In a motor-driven pipette, a coil spring presses a soft sealing sleeve into its gland round a polished 4 mm piston, and this part carries the spring's 26 N evenly onto the sleeve. Measured upward from the sleeve's flat rim, which is 9.4 mm across with a 5.1 mm mouth, the spring (9.5 mm outside, 7.5 mm inside) stands from 1.5 to 9.5 mm and ends against a flat plate with a 5.5 mm hole for the piston, all on one axis in a chamber at least 10.4 mm across. The part must follow the sleeve 0.4 mm down as the seal wears and, with a new seal, stop against the plate within 0.5 mm if a sticking piston lifts the sleeve with 56 N; it works at 20 to 24 °C in water vapour and silicone grease, through 125,000 piston cycles a year, and 3,000 are needed yearly.

The spring's coil should not bear straight on a soft rim, so a flat flange goes between them. At 9.6 mm across it covers both spring and rim, and leaves 0.4 mm a side in the chamber, so it can follow wear. Its 1.5 mm thickness fills the space below the spring.

A 7 mm spigot centres the spring with 0.25 mm a side. It also serves as the lift stop: the part is 9.1 mm high in a 9.5 mm space. The 0.3 mm chamfer eases the spring on and leaves a 6.4 mm end face, still wider than the plate's 5.5 mm hole. A stuck piston loads that ring with 56 N / 8.4 mm² = 6.7 MPa at most, which acetal bears easily.

The 4.3 mm bore clears the piston by 0.15 mm a side, and acetal does not score the polish. Every face is round about one axis, so it is turned from rod and reamed.

CAD program (build123d, mm):

```python
"""Seal seat."""

from build123d import *

SEAT_D, SEAT_T, SEAT_SPIGOT, SEAT_H, SEAT_BORE = 9.6, 1.5, 7, 9.1, 4.3  # the spigot guides the spring and limits the seat's lift
ROD_CHAMFER = 0.3
STANDING = (Align.CENTER, Align.CENTER, Align.MIN)

with BuildPart() as seat:
    Cylinder(SEAT_D / 2, SEAT_T, align=STANDING)
    Cylinder(SEAT_SPIGOT / 2, SEAT_H, align=STANDING)
    chamfer(seat.edges().group_by(Axis.Z)[-1], ROD_CHAMFER)
    Hole(SEAT_BORE / 2)

result = seat.part
```
